A 28 mm cable pipe and four leads of up to 4 mm, coiled round it, pass through a robot's hollow forearm drive, and a lining tube must keep the leads off the parts that spin there at 2,800 rpm. From the forearm's flat seat, which has eight M3 threads on a 66 mm circle and round them eight M6 screws whose washers leave 74 mm free, the tube passes a 58 mm bore in the forearm to 22 mm, a bore of 55 from 23 to 124 that spins from 32 on, and a ball bearing of 50 mm bore between 160 and 172 that it supports. The belt pulls that bearing sideways with up to about 200 N; its outer ring is locked in a pulley, so the inner ring must stay free to slide, also 30 K warmer. Four of the threads hold the tube and four take spacers through it; 500 a year.

Leads and pipe need room and the spinning bore allows 55, so the bore is 46 and the outside 52. That leaves 9 mm round the pipe for the coil and 1.5 mm to the spinning parts.

The tube is turned from hollow 6061-T6 bar and hard-anodised, which gives leads and bearing a hard surface. A flange 73 across and 4 thick takes the four screws and the four spacers and clears the washers round it by 0.5 mm, and a 57.96 mm pilot centres it in the forearm. The hard coat must be held to 25 ± 5 µm. Half of it stands proud on each side, so a pilot turned no larger than 57.96 grows to 57.99 at most and still enters its bore; the usual 50 µm would make it 58.01, which does not go in.

As a cantilever it carries the belt's 200 N at 145 mm from the pilot. Its section modulus is 5,350 mm³, so the stress is 5 MPa; the bearing sinks by about 0.02 mm.

The journal is turned to 49.92 and no larger. Hard anodising takes up at most 0.03 of the 0.08 mm, 30 K of warming another 0.017 (50 × 30 × 11 × 10⁻⁶), and the ring's bore may be 0.012 under size. That leaves 0.02 mm, so the inner ring still slides. The wall there is 2 mm. Both mouths of the bore are chamfered for the leads.

The model, in CadQuery:

```python
"""Guide tube of J4, the forearm's drive, drawn about z. The forearm's seat is at z = -138, and the bearing lies toward +z."""

import cadquery as cq

PLAY = 0.04
CLEAR = {3: 3.4, 4: 4.5, 5: 5.5, 6: 6.6, 8: 9, 10: 11, 12: 13.5, 14: 15.5, 16: 18}
BELT_WIDTH = 9
J4_OUTPUT = -112
J4_BELT_Y = 32
J4_BEARING = (50, 72, 12)
J4_FLOAT = 0.08  # the tube is turned so much under the inner ring's bore, which leaves a sliding fit when it is anodised and warm
J4_TUBE_D, J4_TUBE_BORE, J4_TUBE_END, J4_TUBE_FLANGE, J4_TUBE_PCD, J4_TUBE_PILOT = 52, 46, 46, (73, 4), 66, 58
ROOT_FLOOR = -138

J4_PULLEY_WIDTH = BELT_WIDTH + 5
J4_TEETH_AT = J4_BELT_Y - BELT_WIDTH / 2 - 1.5
J4_PULLEY_END = J4_TEETH_AT + J4_PULLEY_WIDTH
J4_CIRCLIP_AT = J4_PULLEY_END - 6
J4_BEARING_AT = J4_CIRCLIP_AT - J4_BEARING[2]
J4_TUBE_FOOT = ROOT_FLOOR - J4_TUBE_FLANGE[1]

# flange, pilot, tube and bearing seat
J4_TUBE = (
    cq.Workplane("XY", origin=(0, 0, J4_TUBE_FOOT))
    .circle(J4_TUBE_FLANGE[0] / 2)
    .extrude(J4_TUBE_FLANGE[1])
    .faces(">Z").workplane()
    .circle((J4_TUBE_PILOT - PLAY) / 2)
    .extrude(J4_OUTPUT - 5 - ROOT_FLOOR)
    .faces(">Z").workplane()
    .circle(J4_TUBE_D / 2)
    .extrude(J4_BEARING_AT - 2 - (J4_OUTPUT - 5))
    .faces(">Z").workplane()
    .circle((J4_BEARING[0] - J4_FLOAT) / 2)
    .extrude(J4_TUBE_END - (J4_BEARING_AT - 2))
    .faces(">Z").workplane()
    .hole(J4_TUBE_BORE)
)

# chamfered ends, outside and in the bore
J4_TUBE = (
    J4_TUBE
    .faces("<Z").edges(cq.selectors.RadiusNthSelector(-1)).chamfer(0.6)
    .faces(">Z").edges(cq.selectors.RadiusNthSelector(-1)).chamfer(0.6)
    .faces("<Z").edges(cq.selectors.RadiusNthSelector(0)).chamfer(0.8)
    .faces(">Z").edges(cq.selectors.RadiusNthSelector(0)).chamfer(0.8)
)

# guide tube screws and throat spacers, in turn around the flange
result = (
    J4_TUBE
    .faces("<Z").workplane(origin=(0, 0, J4_TUBE_FOOT))
    .polarArray(J4_TUBE_PCD / 2, 0, 360, 8)
    .hole(CLEAR[3], J4_TUBE_FLANGE[1])
)
```
